When a pool robot's pump stops, the dirt in its filter must not fall back out through the inlet. A one-way flap on top of the inlet prevents that.

Datum: the line of the fixing screws; x toward the inlet.
- Three 2.9 mm screws at y = 0 and ±60, on a ledge level with the inlet's top.
- The inlet's opening runs from x = 5 to 39 and y = ±85. Its wall is 2.2 mm thick, with a flat upper edge.
- The flap must open by up to 70 degrees under the flow alone, pass leaves, and fall shut by its own weight under water.
- It opens at every start for years, in chlorinated water.
- 40,000 a year, as cheap as possible.

A hinge would catch hair and leaves, so the flap bends by itself. It is of EPDM, vulcanised in a flat mould to a thin steel plate, over a primer that stands pool water: EPDM stands chlorine and keeps its shape, and the plate keeps the flap from sagging into the inlet.

- It is 47 x 176 mm with 3 mm corners. It reaches x = 42 and y = ±88, so it covers the opening and the whole edge of the inlet's wall, with little left over for leaves to catch on.
- Its rubber is 1 mm thick. That makes 8 cm3, which weighs only about 2 g under water. With the plate it is some 23 g, so the flow still lifts the flap easily and it sinks shut.
- Three 3 mm holes lie 5 mm from the fixed edge. They fit the screws closely and keep the flap square on the inlet.
- It bends just past the screws' heads, about where the opening begins.

Plain 1.5 mm sheet doesn't hold when the robot is lifted out full of water. With 5 MPa for the rubber's stiffness, 100 mm of water above it makes it sag by some 9 mm across the 34 mm opening. That draws its free edge in by about 6 mm, but it laps the opening by only 3 mm, so it folds down through the inlet and the dirt follows. Up to 190 mm of water can stand there. So the flap is stiffened by a 0.5 mm plate of stainless steel 316 on top, from x = 8 to 42 and y = ±88; bars across the inlet would carry it too, but leaves and hair would hang on them. The plate's edges are deburred, as fingers reach them when the filter is cleaned. Under 190 mm of water the plate sags by less than 0.1 mm across the opening, and the 3 mm of rubber between the inlet's wall and the plate give by less than 1 mm, so the free edge stays on the inlet's wall. The 5 mm of rubber between the screws' heads and the plate bend by 70 degrees under about 0.2 kPa, no more than the plain sheet takes, and the plate's 21 g under water help it shut. This costs more than plain sheet, but leaves the inlet clear. The model below shows rubber and plate as one body.

CAD program (FreeCAD, mm):

```python
"""Inlet flap: rubber with a steel plate vulcanised to it, drawn as one body."""

import FreeCAD as App
import Part
from FreeCAD import Vector

INLET_W = 30
INLET_L = 166
FLAP_STUDS = (-60, 0, 60)
FLAP_T = 1  # the rubber alone
PLATE_FROM = 8  # leaves the rubber free to bend between the screws' heads and the plate
PLATE_T = 0.5
FLAP_HOLE = 3


def oblong(x0, x1, y0, y1, r, z, t):
    """A sheet of thickness t standing on z, its upright edges rounded by r."""
    box = Part.makeBox(x1 - x0, y1 - y0, t, Vector(x0, y0, z))
    return box.makeFillet(r, [e for e in box.Edges if e.BoundBox.ZLength > t / 2])


flap = oblong(-5, INLET_W + 12, -INLET_L / 2 - 5, INLET_L / 2 + 5, 3, 0, FLAP_T)
for y in FLAP_STUDS:
    flap = flap.cut(Part.makeCylinder(FLAP_HOLE / 2, FLAP_T + 2, Vector(0, y, -1)))

# the plate, stainless steel 316
plate = oblong(PLATE_FROM, INLET_W + 12, -INLET_L / 2 - 5, INLET_L / 2 + 5, 3, FLAP_T, PLATE_T)

result = flap.fuse(plate).removeSplitter()
Part.show(result)
```
